The turning body of an external-rotor fan motor. It carries the rotor core and the fan wheel, and closes the motor from below. Heights run from the wheel's underside.

- Shaft: 10 mm, with an 18 mm collar whose lower face is at 24.85. An M10 nut and washer clamp from below.
- Rotor core: outside 91.88 mm, from 41 to 66, entered from above. It should stop at 41.
- Cast rings on the core: 89 mm across, 10 mm beyond each end.
- Coil end, standing still: 63 mm across, 41 mm inside, lowest point 25.5.
- Fixed skirt of the frame: 90 mm across, from 77 upward. The cup should lap it.
- Wheel sleeve: bore 94.92 mm, on the cup's outside from 26 to 35.
- Torque 0.4 N m, up to 3,600 rpm, 0.3 mm air gap.
- Oil mist; 20,000 a year.

The air gap is only 0.3 mm, so the core's seat and the shaft hole must run true to each other. I draw the cup from 2 mm DC01 and then cut seat, collar face and hole in one holding.

The seat is 91.8 mm, which grips the core by 0.08 mm and leaves a 1.6 mm wall. Below it the drawn bore of 91 mm stays, and that step stops the core at 41. Above it the mouth is 92.1 mm with a short taper, so the core starts freely and in line. The rim ends at 79 and laps the skirt by 2 mm, with 1 mm of clearance.

The middle of the floor is raised 3 mm, which gives the collar a flat seat and draws the nut in. The hole is 10.03 mm, and after zinc plating about 0.01 mm of play remains.

The part in build123d (millimetres):

```python
"""Rotor cup."""

from build123d import *

CUP_D, CUP_Z, CUP_BEND = 95, 20, 6
CUP_T, CUP_TOP, CUP_FACING = 2, 79, 0.15
CORE_SEAT_D, CUP_MOUTH, CUP_CHAMFER = 91.8, 92.1, 0.3  # the mouth guides the core to its seat
DIMPLE_D, DIMPLE_FLAT, DIMPLE_H, DIMPLE_BEND = 32, 23, 3, 9
RAMP = 1  # length of the tapers that lead onto seats
STACK_Z, STACK_H = 41, 25  # the rotor core's lower end and its length
STACK_TOP = STACK_Z + STACK_H
SEAT_Z = CUP_Z + DIMPLE_H
COLLAR_Z = SEAT_Z + CUP_T - CUP_FACING
THREAD_D = 10
CUP_HOLE = THREAD_D + 0.03  # plated, it has 0.01 of play on the plain shank above the thread
UP = (Align.CENTER, Align.CENTER, Align.MIN)


def drawn_shell(line, thickness, side=Side.LEFT):
    """A round pressing. The metal lies on one side of its line (r, z)."""
    with BuildPart() as shell:
        with BuildSketch(Plane.XZ):
            with BuildLine():
                add(line)
                offset(amount=thickness, side=side)
            make_face()
        revolve()
    return shell.part


CUP_LINE = FilletPolyline((0, SEAT_Z), (DIMPLE_FLAT / 2, SEAT_Z), (DIMPLE_D / 2, CUP_Z), (CUP_D / 2, CUP_Z),
                          (CUP_D / 2, CUP_TOP), radius=(DIMPLE_BEND - CUP_T, DIMPLE_BEND, CUP_BEND))

with BuildPart() as cup:
    add(drawn_shell(CUP_LINE, CUP_T))
    with BuildSketch(Plane.XZ):
        # Core seat and the wider mouth
        seat, mouth = CORE_SEAT_D / 2, CUP_MOUTH / 2
        Polygon((0, STACK_Z), (seat, STACK_Z), (seat, STACK_TOP), (mouth, STACK_TOP + RAMP), (mouth, CUP_TOP - RAMP),
                (mouth + CUP_CHAMFER, CUP_TOP), (0, CUP_TOP), align=None)
    revolve(mode=Mode.SUBTRACT)
    with Locations((0, 0, COLLAR_Z)):
        Cylinder(DIMPLE_D / 2, CUP_T, align=UP, mode=Mode.SUBTRACT)
        CounterSinkHole(CUP_HOLE / 2, CUP_HOLE / 2 + CUP_CHAMFER, counter_sink_angle=90)

result = cup.part
```
